- Sits under a surge plug and keeps it out of a base for another voltage.
- Datum: the plug's underside where the key seats, centred on the key; Z points up into the plug.
- Plug: 6.2 wide (Y), with a notch 1.3 wide (X). Each side wall, 0.8 thick, has a window 1.2 x 1.0 centred at Z 1.5. The plug's halves close round the key.
- Room along X: -3.5 to 3.4.
- With the plug home, the base's coding plate has its face at Z -1.35. For this voltage it has 1.9 mm holes at (-1.5, 0.8) and (1.5, -0.8).
- The plug's contacts touch once it is within 3.3 mm of home. A wrong plug must stop before that, pushed with 30 N.
- Green, to tell the voltage; V-0.
- 100,000 a year.

Two pegs do the coding, and their places set the voltage. They are 4 mm long. On a plate without matching holes they hold the plug 3.9 mm up, 0.6 mm before its contacts touch. In the right base they enter 1.9 mm holes with 0.25 mm of play all round, helped by a 0.3 mm chamfer.

The pegs are 1.4 mm thick, but their chamfered tips measure only 0.73 mm. There 30 N gives 30 / (2 x 0.42) = 36 MPa, which PA6 V0 stands. A much harder push would dent them.

The plate is 6.5 x 6.2 x 1.25 mm and leaves 0.1 mm to the base's plate. A 1 mm thick stem rises into the notch, with a lug at each end that lies in a side window. The plug's halves trap them, so nothing has to snap. Notches in the plate let the injection mould's blades reach under the lugs, so no slide is needed.

The part in CadQuery (millimetres):

```python
"""Coding key."""

import math

import cadquery as cq

WIDTH = 6.2
DRAFT = 0.5
MID = WIDTH / 2
KEY_L = 6.5
KEY_T = 1.25
LUG_AT = 1.5
CODE, CODE_D, CODE_L = [(-1.5, 0.8), (1.5, -0.8)], 1.4, 4  # pegs, placed by voltage, that stop a wrong plug 0.6 above the sockets


def coding_plate():
    """Z runs from the plate's seat into the housing, where two lugs sit in the side windows."""
    plate = (
        cq.Workplane("XY", origin=(0, 0, -KEY_T))
        .box(KEY_L, WIDTH, KEY_T, centered=(True, True, False))
        .edges("|Z")
        .fillet(0.4)
    )
    notches = (
        cq.Workplane("XY", origin=(0, 0, -KEY_T))
        .pushPoints([(0, MID), (0, -MID)])
        .rect(1.4, 1.8)
        .extrude(KEY_T)
    )
    stem = cq.Workplane("XY").rect(1, WIDTH - 2 * 0.9).extrude(LUG_AT)
    lugs = (
        cq.Workplane("XY", origin=(0, 0, LUG_AT - 0.45))
        .rect(1, WIDTH - 2 * 0.15)
        .extrude(0.45 + 0.4)
    )
    return plate.cut(notches).union(stem).union(lugs)


peg = cq.Solid.makeCone(
    CODE_D / 2,
    CODE_D / 2 - CODE_L * math.tan(math.radians(DRAFT)),
    CODE_L,
    pnt=cq.Vector(0, 0, 0),
    dir=cq.Vector(0, 0, -1),
)
pegs = (
    cq.Workplane("XY", origin=(0, 0, -KEY_T))
    .pushPoints(CODE)
    .eachpoint(lambda loc: peg.moved(loc))
)

result = coding_plate().union(pegs).faces("<Z").edges().chamfer(0.3)
```
